- Needed: 20,000 a year, for hand shears used outdoors and oiled.
- Job: the lower cutting half, which also carries the pivot bolt and the stroke's stop.
- Positions are from the pivot axis and inner face.
- Bolt: 8.9 mm square neck, 4 mm long, corners rounded to 11.5 mm across; 18 mm head against the outer face. It must not turn in the blade.
- Stop stud: 24.5 mm behind the pivot, 21.6 mm to the edge's side. Oval shank 9 × 7 mm, riveted behind; its oval may lie at any angle. It takes 2,800 N.
- Handle: starts 36.5 mm behind, 27 mm to the edge's side, pointing 8° outward and 10° toward the inner face's side. Slot 4 mm wide, 106 mm deep; ferrule bore 22.5 mm; 5 mm rivets 24 and 70 mm along.
- Edge: at least 160 mm, crossing a matching edge out to the tip, 200 mm ahead.
- Hand load: 250 N, 240 mm along the handle.

Two holes shape this blade. The bolt's square gets a 9 mm square hole with 1 mm corner radii, which clear the bolt's rounded corners.

The stud's hole falls in the neck, where the whole moment of the hand passes. I turn the oval 45° so that it lies along the neck. It then takes 7 mm out of the width instead of 9, and has no corner where a crack could start. Both holes are drilled and broached before hardening.

I forge the piece from O1 steel, 4.5 mm thick, and harden the blade and pivot land. The neck and tang stay soft and tough. The tang bends 10° toward the inner face's side, thins to 4 mm for the slot and is dressed to 22.2 mm wide to bear in the ferrule.

The inner face is ground with a 0.7 mm bow toward the other blade, so the edges press together where they cross. A 23° bevel ends in a 26° facet, 1.5 mm wide, for the owner's stone.

The part in CadQuery (millimetres):

```python
"""Lower blade."""

from math import asin, cos, degrees, radians, sin, sqrt, tan
import cadquery as cq

BLADE_T = 4.5
FRONT_Y, BACK_Y = 15, -16  # the edge's side and the back, at the pivot
TIP_X, TIP_BACK = -200, (-196, -3.5)
BACK_CURVE_X = -90  # the back starts to curve toward the tip
EDGE_X, EDGE_R, EDGE_ARC = -23, 1150, 10  # heel and radius of the convex edge; degrees that the wheel travels
EDGE_STOCK = 0.3  # the wheel sets the edge back from the forged outline
EDGE_ANGLE, EDGE_FACET, BEVEL_ANGLE = 26, 1.5, 23  # cutting facet, and the bevel behind it
BOW = 0.7  # from heel to tip
BOW_R = (EDGE_X - TIP_X) ** 2 / (2 * BOW)
EDGE_TILT = degrees(asin(EDGE_R / BOW_R))  # of the plane in which the bowed edge lies
EDGE_LAND, RELIEF = 1.5, 0.5
HEEL_X, HEEL_Y, HEEL_R = 31, -4, 2.5
STOP_Y = BACK_Y + 0.4
NECK_X, NECK_R = 9, 6  # foot of the neck's outer curve
DRAFT, CORNER_R = 5, 1  # of the forging
BEND_X, BEND_R, LIFT = 33, 10, 10  # both tangs rise toward the nut's side
NOSE_X, NOSE_Y, SPLAY = 36.5, 27, 8  # where each handle starts, and how far it points outward
TANG_ROOT, TANG_SHOULDER = 23, 3  # width at the nose; the neck tapers so far into the slot
TANG_FIT = 22.2  # its edges are dressed to bear in the ferrule, the inner one up to a shoulder that seats on the ferrule's face
TANG_L, TANG_T, TANG_END, TANG_R = 95, 4, 16, 4
PIVOT_HOLE = 9  # across the flats; square right through this blade, round in the other
SQUARE_R = 1
NOSE_L = 15.5
RIVET_X = (24, 70)
RIVET_D = 5
TANG_HOLE = RIVET_D
FERRULE_L = 11.5
FERRULE_X = NOSE_L - FERRULE_L
STUD_FLAT = 6
STUD_X, STUD_Y = 24.5, STUD_FLAT - STOP_Y
OVAL_L, OVAL_W, OVAL_ANGLE = 9, 7, 45  # an oval shank keeps the flat facing the blade; its hole lies along the neck and has no corner to notch it


def handle_place(lift):
    """The handle's nose and axis on a blade whose tang is bent by lift."""
    bend = cq.Location((BEND_X, 0, BLADE_T / 2)) * cq.Location((0, 0, 0), (0, 1, 0), -lift)
    return bend * cq.Location((NOSE_X - BEND_X, NOSE_Y, 0), (0, 0, 1), SPLAY)


def blade_outline(lift):
    def tang(along, across):
        """A point of the tang's inner face, carried along the draft to z = 0."""
        x, y, z = (handle_place(lift) * cq.Location((along, across, -TANG_T / 2))).toTuple()[0]
        return x, y + z * tan(radians(DRAFT)) * (1 if across > 0 else -1)

    tip, foot = [(x, FRONT_Y - EDGE_R + sqrt(EDGE_R**2 - (EDGE_X - x) ** 2)) for x in (TIP_X, NECK_X)]
    root, shoulder = tang(FERRULE_X, TANG_ROOT / 2), tang(TANG_SHOULDER, -TANG_ROOT / 2)
    ends = [tang(TANG_L, side * TANG_END / 2) for side in (1, -1)]
    run, rise = BACK_CURVE_X - TIP_BACK[0], TIP_BACK[1] - BACK_Y
    back_r = (run**2 + rise**2) / (2 * rise)  # tangent to the straight back
    wire = (
        cq.Workplane("XY")
        .moveTo(*ends[0])
        .lineTo(*root)
        .tangentArcPoint(foot, relative=False)
        .threePointArc((EDGE_X, FRONT_Y), tip)
        .lineTo(*TIP_BACK)
        .radiusArc((BACK_CURVE_X, BACK_Y), -back_r)
        .lineTo(HEEL_X, BACK_Y)
        .lineTo(HEEL_X, HEEL_Y)
        .tangentArcPoint(shoulder, relative=False)
        .lineTo(*ends[1])
        .close()
        .val()
    )
    outline = cq.Face.makeFromWires(wire)
    for corner, radius in (((HEEL_X, BACK_Y), HEEL_R), (foot, NECK_R), (shoulder, NECK_R), (ends[0], TANG_R), (ends[1], TANG_R)):
        nearest = cq.selectors.NearestToPointSelector((*corner, 0))
        outline = outline.fillet2D(radius, nearest.filter(outline.Vertices()))
    return outline.outerWire()


def knee(lift, side):
    """The x at which the inner (-1) or outer (1) face turns into the tang's."""
    return BEND_X + side * (BLADE_T - TANG_T / cos(radians(lift))) / 2 / tan(radians(lift))


def side_view(lift):
    """The bowed blade's thickness and the bent tang's."""
    far = 2 * TANG_L
    slope = tan(radians(lift))
    inner, outer = knee(lift, -1), knee(lift, 1)
    arc = -2 * TIP_X / BOW_R

    def bow(angle, z):
        return EDGE_X - BOW_R * sin(angle), z - BOW_R * (1 - cos(angle))

    return (
        cq.Workplane("XZ")
        .moveTo(EDGE_X, 0)
        .lineTo(inner, 0)
        .lineTo(far, (far - inner) * slope)
        .lineTo(far, BLADE_T + (far - outer) * slope)
        .lineTo(outer, BLADE_T)
        .lineTo(EDGE_X, BLADE_T)
        .threePointArc(bow(arc / 2, BLADE_T), bow(arc, BLADE_T))
        .lineTo(*bow(arc, 0))
        .threePointArc(bow(arc / 2, 0), (EDGE_X, 0))
        .close()
        .extrude(far, both=True)
        .edges(cq.selectors.BoxSelector((0, -1, -1), (TANG_L, 1, BLADE_T + 1)))
        .fillet(BEND_R)
    )


def blade_blank(lift):
    """Blade, neck and tang in one, with draft and rounded corners."""
    reach = TANG_L / 4
    blank = (
        cq.Workplane(obj=blade_outline(lift))
        .toPending()
        .offset2D(reach * tan(radians(DRAFT)), "intersection")
        .extrude(2 * reach, taper=DRAFT)
        .translate((0, 0, -reach))
        .intersect(side_view(lift))
    )
    top = [e for f in blank.faces().vals() if f.normalAt().z > 0.9 for e in f.Edges()]
    rim = [e for e in top if sum(e.isSame(other) for other in top) == 1]
    return blank.newObject(rim).fillet(CORNER_R)


def along_edge(*corners):
    """What a wheel of this section (behind the edge, above it) takes off on its way from heel to tip."""
    tilt = radians(EDGE_TILT)
    x, y = (EDGE_R - EDGE_STOCK) * cos(tilt), (EDGE_STOCK - EDGE_R) * sin(tilt)
    heel = cq.Plane(origin=(EDGE_X, FRONT_Y - EDGE_STOCK, 0), xDir=(0, -1, 0), normal=(-1, 0, 0))
    return (
        cq.Workplane(heel)
        .polyline(corners)
        .close()
        .revolve(EDGE_ARC, (x, y, 0), (x + sin(tilt), y + cos(tilt), 0))
    )


def bevel():
    """The cutting facet and the bevel behind it."""
    facet = EDGE_FACET * tan(radians(EDGE_ANGLE))
    top = facet + BLADE_T
    return along_edge((-EDGE_FACET, -facet), (EDGE_FACET, facet), (EDGE_FACET + BLADE_T / tan(radians(BEVEL_ANGLE)), top), (-EDGE_FACET, top))


def relief():
    """Off the inner face, so that only the edge's land rubs."""
    width = FRONT_Y - BACK_Y
    return along_edge((0, -EDGE_LAND * tan(radians(RELIEF))), (0, -1), (width, -1), (width, (width - EDGE_LAND) * tan(radians(RELIEF))))


def tang_flats(lift):
    """What is dressed off the tang's outer and inner edge."""
    y = (TANG_FIT + TANG_T) / 2
    return (
        cq.Workplane(cq.Plane(handle_place(lift)))
        .pushPoints([(-FERRULE_X, y), (FERRULE_X, -y)])
        .box(2 * NOSE_L, TANG_T, 2 * TANG_T, centered=(False, True, True))
    )


def blade(lift):
    rivets = (
        cq.Workplane(cq.Plane(handle_place(lift)))
        .pushPoints([(x, 0) for x in RIVET_X])
        .circle(TANG_HOLE / 2)
        .extrude(BLADE_T, both=True)
    )
    return blade_blank(lift).cut(bevel()).cut(relief()).cut(tang_flats(lift)).cut(rivets)


square = cq.Workplane("XY").rect(PIVOT_HOLE, PIVOT_HOLE).extrude(BLADE_T).edges("|Z").fillet(SQUARE_R)
oval = cq.Workplane("XY").center(STUD_X, STUD_Y).slot2D(OVAL_L, OVAL_W, OVAL_ANGLE).extrude(BLADE_T)

result = blade(-LIFT).cut(square).cut(oval)
```
